An ultrasonic mesh has to be held against the wall of an ABS water tank so that it sprays sideways out of a window robot. From the centre of the tank's joint face, the mesh sits in a silicone ring 17.4 mm across and 2.4 mm thick, on a round pilot 17.5 mm across that stands 0.6 mm proud. The tray around it leaves an opening 21.2 mm wide and 20 mm high, and the shell's edge, above the opening, ends 4.1 mm out from the joint. The mesh's 1.4 mm lead must leave sideways, 6 mm above the centre. The joint stays wet for life, and there are two to a robot, 200,000 a year.

The silicone ring seals only if it stays squeezed. The front's seat is 2.6 mm deep and the pilot takes up 0.6 mm of it, so the 2.4 mm ring is pressed to 2 mm. The seat is 17.7 mm across at the joint and also centres the front on the pilot.

ABS matches the tank, so the two can be welded ultrasonically, with no screws in so small a space. Four ridges, 5 mm long and 0.4 mm high, melt to make the weld. They lie in the four corners, clear of the seat.

The block is 20.9 x 19.8 mm, which fills the tray's opening, and 3.9 mm thick, so it stays 0.2 mm inside the shell's edge. Its mouth is 7 mm across and flares to 9.6 mm, out of the way of the mist.

A groove 1.8 mm wide crosses the joint face for the lead. It runs to both sides, so one moulding serves left and right.

CAD program (FreeCAD, mm):

```python
"""Nozzle front. z points out of the body, from the joint with the tank."""

import math
import FreeCAD as App
import Part
from FreeCAD import Vector

DRAFT = 1
SEAT_DRAFT = 0.6  # ribs, bores and slots
FLOOR_Z = 16
WALL = 2
FLOOR_TOP = FLOOR_Z + WALL
RIM_Z = 38
NOZZLE_W, NOZZLE_H = 21, RIM_Z - FLOOR_TOP
NOZZLE_FRONT_T = 3.9
MESH_Z = 1.3
MESH_RING_D = 17.4
MESH_RING_T = 2.4
NOZZLE_WIRE_Y = 6
DIRECTOR_W, DIRECTOR_H, DIRECTOR_FLANK = 0.5, 0.4, 30  # the ridge that melts in an ultrasonic weld
CENTRE = [(0, 0)]


def lean(height, draft=DRAFT):
    return abs(height) * math.tan(math.radians(draft))


def bars(places, z0, z1, size, draft=SEAT_DRAFT):
    """Oblong ribs or slots, of that size at z0 and narrowing toward z1."""
    solids = []
    for x, y in places:
        ends = [(z0, 0), (z1, 2 * lean(z1 - z0, draft))]
        wires = []
        for z, less in ends:
            dx, dy = (size[0] - less) / 2, (size[1] - less) / 2
            corners = [(-dx, -dy), (dx, -dy), (dx, dy), (-dx, dy), (-dx, -dy)]
            wires.append(Part.makePolygon([Vector(x + cx, y + cy, z) for cx, cy in corners]))
        solids.append(Part.makeLoft(wires, True, True))
    return solids


def turned(points):
    """A profile of (radius, z) points, revolved about the z axis."""
    profile = Part.Face(Part.makePolygon([Vector(r, 0, z) for r, z in points + points[:1]]))
    return profile.revolve(Vector(0, 0, 0), Vector(0, 0, 1), 360)


front = bars(CENTRE, 0, NOZZLE_FRONT_T, (NOZZLE_W - 0.1, NOZZLE_H - 0.2), DRAFT)[0]
front = front.makeFillet(0.5, [e for e in front.Edges if e.CenterOfMass.z > NOZZLE_FRONT_T - 0.01])
front = front.cut(turned([(0, 0), (MESH_RING_D / 2 + 0.15, 0), (MESH_RING_D / 2 + 0.1, MESH_RING_T + 0.2),
                          (3.5, MESH_RING_T + 0.2), (3.6, MESH_RING_T + 0.8), (4.8, NOZZLE_FRONT_T),
                          (0, NOZZLE_FRONT_T)]))
# the mesh's lead leaves to either side
front = front.cut(bars([(0, NOZZLE_WIRE_Y)], 0, MESH_Z + 0.9, (NOZZLE_W + 2, 1.8)))
# the weld's ridges, drawn unmelted
front = front.fuse(bars([(s * 7, t * 8.7) for s in (1, -1) for t in (1, -1)], 0, -DIRECTOR_H, (5, DIRECTOR_W), DIRECTOR_FLANK))

result = front
Part.show(result)
```
